Twenty loose 5 mm steel balls carry a plate that floats a few millimetres sideways. They need something to keep them apart and in place.

- Lower race: flat, fixed, 70 mm round. Upper race: a flat ring from 50 to 70 mm, moving with the plate. They stand 5 mm apart.
- The plate moves up to 2.8 mm from centre in any direction and twists ±2°. The balls roll half as far.
- A journal 49.9 mm round passes through the middle and moves with the plate.
- The balls should stand as far out as they can, against tilting, but never near a race's edge.
- The part carries no load except its own drag, and must not rub hard on either race.
- Greased, open to the room air.
- Production: 60 a year.

Since the balls carry everything, this is only a flat spacer, and acetal sheet does it: light, slippery and unhurt by grease. It is laser cut in one pass, holes included, so no mould is needed.

The balls stand on a 31 mm radius. They roll up to 1.4 mm from there relative to either race, so their contacts stay between 29.6 and 32.4 mm, well inside the upper ring's 25 to 35 mm. Holes of 5.3 mm let them turn freely and leave 4.4 mm of web between neighbours.

The bore is 53.4 mm. That is 1.75 mm clear of the journal all round, more than the 1.4 mm by which the cage lags behind it, and it stops the cage from creeping away. The outside is 70.5 mm, which leaves 1.6 mm beyond each hole. The sheet is faced to 4.5 mm, so it lies free in the 5 mm between the races.

The part in build123d (millimetres):

```python
"""Ball cage."""

import math
from build123d import *

BALLS = 20
BALL_R = 31
CAGE_D = 70.5
CAGE_BORE = 53.4
CAGE_T = 4.5
CAGE_HOLE = 5.3


def polar(r, count, start=0.0):
    """Evenly spaced places on a circle."""
    return [(r * math.cos(math.radians(start + 360 * k / count)), r * math.sin(math.radians(start + 360 * k / count))) for k in range(count)]


BALL_PLACES = polar(BALL_R, BALLS)

with BuildPart() as part:
    with BuildSketch():
        Circle(CAGE_D / 2)
        Circle(CAGE_BORE / 2, mode=Mode.SUBTRACT)
        with Locations(BALL_PLACES):
            Circle(CAGE_HOLE / 2, mode=Mode.SUBTRACT)
    extrude(amount=CAGE_T)

result = part.part
```
